Round the foot of an underwater mast stands an open cage that keeps two coiled lines, an air hose and a signal cable, off the column. This part is its bottom and hangs the whole cage from the mast. The mast's foot has a flat underside with a 150 mm opening, through which the mast drains, and four M8 threads on a 220 mm circle. Eight upright bars, 50 × 6 mm, stand on the part with their inner faces 205 mm from the axis. The rest of the cage and the lines weigh about 15 kg. The lines lie outside, so the part must stay within a 500 mm circle. Two are needed a year.

A flat ring does the whole job, so it is laser-cut from 304 and used as cut.

The 150 mm bore repeats the mast's opening and leaves its drain free. Four 9 mm holes on 220 mm take the M8 screws from below, so the cage comes off without touching the mast.

The bars' outer corners lie at 212.5 mm radius. An outside diameter of 440 mm leaves 7.5 mm beyond them for the weld, and stays 30 mm inside the lines' circle.

The plate is 6 mm thick, like the bars that are welded to it. Strength does not decide this: 150 N at the bars, about 100 mm outside the screws, bends the ring with only a few MPa.

CAD program (build123d, mm):

```python
"""Cage floor."""

import math
from build123d import *

MAST_FOOT_PCD = 220
CAGE_D = 440
CAGE_T = 6
THREADS = {3: (5.5, 2.5, 3.4, 0.5), 4: (7, 3, 4.5, 0.7), 5: (8.5, 4, 5.5, 0.8), 6: (10, 5, 6.6, 1), 8: (13, 6, 9, 1.25),
           10: (16, 8, 11, 1.5), 12: (18, 10, 13.5, 1.75), 16: (24, 14, 17.5, 2), 20: (30, 17, 21, 2.5)}
CLEAR = {d: row[2] for d, row in THREADS.items()}
LOW = (Align.CENTER, Align.CENTER, Align.MIN)


def at_angle(radius, angle):
    return radius * math.cos(math.radians(angle)), radius * math.sin(math.radians(angle))


def pitch_circle(d, count, start=0):
    return [at_angle(d / 2, start + 360 * k / count) for k in range(count)]


def holes(d, spots=((0, 0),)):
    with Locations(*spots):
        Cylinder(d / 2, 1000, mode=Mode.SUBTRACT)


def round_bar(d, z0, z1, mode=Mode.ADD):
    with Locations((0, 0, z0)):
        Cylinder(d / 2, z1 - z0, align=LOW, mode=mode)


def disc(d, thickness, bore=0, *patterns):
    """Round plate; each pattern is a hole size with its spots."""
    with BuildPart() as part:
        round_bar(d, 0, thickness)
        for size, spots in [(bore, [(0, 0)])] * bool(bore) + list(patterns):
            holes(size, spots)
    return part.part


MAST_FOOT_HOLES = pitch_circle(MAST_FOOT_PCD, 4)

result = disc(CAGE_D, CAGE_T, 150, (CLEAR[8], MAST_FOOT_HOLES))
```
